Every suspension arm ends in two pivots, 110 mm apart on one axis. I need the end piece that forms such a pivot.

It turns on an 8 mm pin between two cheeks 28.6 mm apart. Two bought plastic bushes go in, one from each end: 10 mm outside, 10 mm long over all, with a flange 15 mm across and 1 mm thick that runs against the cheek. The arm's member, in S355 steel, joins it from the side. It is either a 12.7 mm round tube, arriving up to 26 degrees off square, or a 15.9 mm square tube; both can be cut to length to suit. The mounting's back wall is 25.7 mm from the pin's axis, and the arm swings through 22 degrees.

A hard landing puts 850 N across the pivot. The two pivots of an arm must end up in line, or the bushes bind. Gravel and wet. That makes 16 pieces a year.

The tubes are S355, so the lug is S355 too and is TIG welded to them. I saw it from 15.875 mm square bar. A flat side gives the round tube a seat with 1.6 mm of land above and below for the weld, and matches the square tube edge to edge. Even at 26 degrees the round tube's footprint is only 12.7 / cos 26° = 14.1 mm long.

The length follows from the cheeks: 28.6 less two 1 mm flanges is 26.6, so 26 mm leaves 0.6 mm of play. The bore is 10 mm right through, with 2.9 mm of steel at its thinnest. It is reamed after welding, both lugs of an arm in one pass, because welding heat pulls bores out of line.

The bushes bear on 9 mm each inside the lug: 850 / (2 × 9 × 8) = 5.9 MPa, a light load for plain plastic bushes. The corners swing at 11.2 mm from the axis and clear the back wall easily.

The model, in FreeCAD:

```python
"""Arm lug."""

import FreeCAD as App
import Part
from FreeCAD import Vector

LUG_W = 15.875
LUG_L = 26
BUSH_D = 10

start = -LUG_L / 2

bar = Part.makeBox(LUG_W, LUG_W, LUG_L, Vector(-LUG_W / 2, -LUG_W / 2, start))
bush = Part.makeCylinder(BUSH_D / 2, LUG_L, Vector(0, 0, start))

result = bar.cut(bush)
Part.show(result)
```
